Three small air pumps lie side by side on a tray at each hip and knee of a wearable suit. We need the piece that holds them down.

The pumps are 30 mm in diameter, with axes 33 mm apart and 16 mm above the tray. Each is wrapped in one turn of double-sided adhesive foam, 1.5 mm thick and 20 mm wide. Two posts with M3 threads stand on the line through the middle of the foam, 53 mm either side of the centre pump, their tops 32 mm above the tray.

Squeeze the foam by about a third. The pumps' nozzles push into a manifold. For service, the piece should also pull all three pumps out of it together. Allow for a 20 g knock on 85 g pumps, 50 N in all. Twelve a year.

The foam's top stands 16 + 15 + 1.5 = 32.5 mm above the tray and the posts end at 32. A flat bar screwed down on the posts therefore squeezes the foam by 0.5 mm, the third asked for, with no saddles to shape. The posts set the squeeze, not the fitter's hand.

I laser-cut the bar from 5 mm 7075-T6 plate, 116 × 14 mm, with two 3.4 mm holes 106 mm apart. Fourteen millimetres lies wholly on the 20 mm foam. If all 50 N came at mid-span the bar would bend by about 0.12 mm, so the middle pump stays gripped.

The flat underside sticks to the adhesive foam. The tray would stick to it too, and over more of its width, 20 mm against 14, so the tape's liner must stay on where the foam meets the tray. Then, with the two screws out, pulling the bar along the pumps' axes draws all three nozzles from the manifold at once.

CAD program (CadQuery, mm):

```python
"""Leg pump clamp. z = 0 is its underside, 32 mm above the tray."""

import cadquery as cq

CLEAR = {3: 3.4, 4: 4.5, 5: 5.5, 6: 6.6, 8: 9, 10: 11}  # ISO 273 medium
PUMP_PITCH = 33
CLAMP_Y = 56
CLAMP_T = 5


def clamp_screws(pumps):
    return [(way * (pumps * PUMP_PITCH / 2 + 3.5), CLAMP_Y) for way in (-1, 1)]


pumps = 3

screws = [(x, 0) for x, _ in clamp_screws(pumps)]
piece = (
    cq.Workplane("XY")
    .box(2 * screws[1][0] + 10, 14, CLAMP_T, centered=(True, True, False))
    .edges("|Z")
    .fillet(4)
    .faces(">Z")
    .workplane(origin=(0, 0, CLAMP_T))
    .pushPoints(screws)
    .hole(CLEAR[3])
)

result = piece
```
